- Holds down the front end of a drone's roof hatch under a single M3 button-head screw, which runs through the hatch into a frame pillar.
- Datum: the screw's axis, at the hatch's outer face.
- Seat: a flat pad on the hatch, 14 wide, from 10 ahead of the screw to 56 behind it.
- A blind hole in the pad, 4.3 across and 3 deep, lies 36 behind the screw. It is there to stop the piece from turning.
- A scanner's round base starts 46 behind the screw.
- Nylon sealing washers, 7 across and 0.5 thick, go under the piece and under the screw's head.
- The head is 5.7 across and 1.65 high, and should not stand proud.
- Outdoors, in rain; opened at each service.
- 30 a year.

The load is one screw's clamping force, and the piece sits in plain view on the roof. PA12, sintered and painted like any small cover, is enough.

It is a tapered plate 2.5 thick, 14 wide at the screw and 9 at the tail. Its 48.5 length stays on the pad and 4.5 clear of the scanner's base. A 4 mm peg, 2.5 long, drops into the hatch's hole, so the plate doesn't turn with the screw.

Around the screw a round boss rises to 5. Its 7.5 recess takes the upper washer and the head: 2.5 + 0.5 + 1.65 = 4.65, just below the rim. A second recess underneath, 0.3 deep, holds the lower washer in place around the hole. That leaves 2.2 mm of nylon under the head.

The lower recess is shallower than its washer for the seal's sake. In a recess of 0.5, as deep as the washer is thick, the plate would land on the pad with no squeeze left for the washer, and rain could creep under the plate to the screw's hole. At 0.3 the washer stands 0.2 proud and takes the clamping force. The plate then sits 0.2 off the pad, and the peg still reaches 2.3 into its hole.

CAD program (FreeCAD, mm):

```python
"""Hatch fitting. The screw's axis stands at x = 0, y = -130, and the tail points to +y, the rear; z = 0 is the plate's underside, 0.2 above the hatch's outer face."""

import math
import FreeCAD as App
import Part
from FreeCAD import Vector

CLEAR = {2: 2.4, 2.5: 2.9, 3: 3.4, 4: 4.5}
PILLAR_YS = (-130, 32)
SEAL_WASHER, SEAL_SPOT = (3.2, 7, 0.5), 7.5  # under each screw that faces the sky
FITTING_YS = (-88, -138)
Z = Vector(0, 0, 1)


def polar(r, angle):
    return r * math.cos(math.radians(angle)), r * math.sin(math.radians(angle))


def lever(a, ra, b, rb):
    """Two eyes and the web between their tangents."""
    heading = math.degrees(math.atan2(b[1] - a[1], b[0] - a[0]))
    spread = math.degrees(math.acos((ra - rb) / math.dist(a, b)))

    def on(c, r, angle):
        x, y = polar(r, heading + angle)
        return Vector(c[0] + x, c[1] + y, 0)

    a0, a1, b0, b1 = on(a, ra, spread), on(a, ra, -spread), on(b, rb, -spread), on(b, rb, spread)
    return Part.Face(Part.Wire([
        Part.Arc(a0, on(a, ra, 180), a1).toShape(),
        Part.LineSegment(a1, b0).toShape(),
        Part.Arc(b0, on(b, rb, 0), b1).toShape(),
        Part.LineSegment(b1, a0).toShape(),
    ]))


def boss(at, way, d, length):
    return Part.makeCylinder(d / 2, length, Vector(*at), way)


fitting = lever((0, PILLAR_YS[0]), 7, (0, FITTING_YS[0] - 5), 4.5).extrude(Z * 2.5)
fitting = fitting.multiFuse([
    boss((0, PILLAR_YS[0], 1), Z, 12.8, 3),
    Part.makeCone(6.4, 5.4, 1, Vector(0, PILLAR_YS[0], 4), Z),
    boss((0, FITTING_YS[0] - 6, 0), -Z, 4, 2.5),
]).removeSplitter()
fitting = fitting.cut(boss((0, PILLAR_YS[0], 0), Z, CLEAR[3], 5))
fitting = fitting.cut(boss((0, PILLAR_YS[0], 0), Z, SEAL_SPOT, SEAL_WASHER[2] - 0.2))  # the lower washer stands proud, and so takes the clamping force
fitting = fitting.cut(boss((0, PILLAR_YS[0], 2.5), Z, SEAL_SPOT, 3))

result = fitting.removeSplitter()
Part.show(result)
```
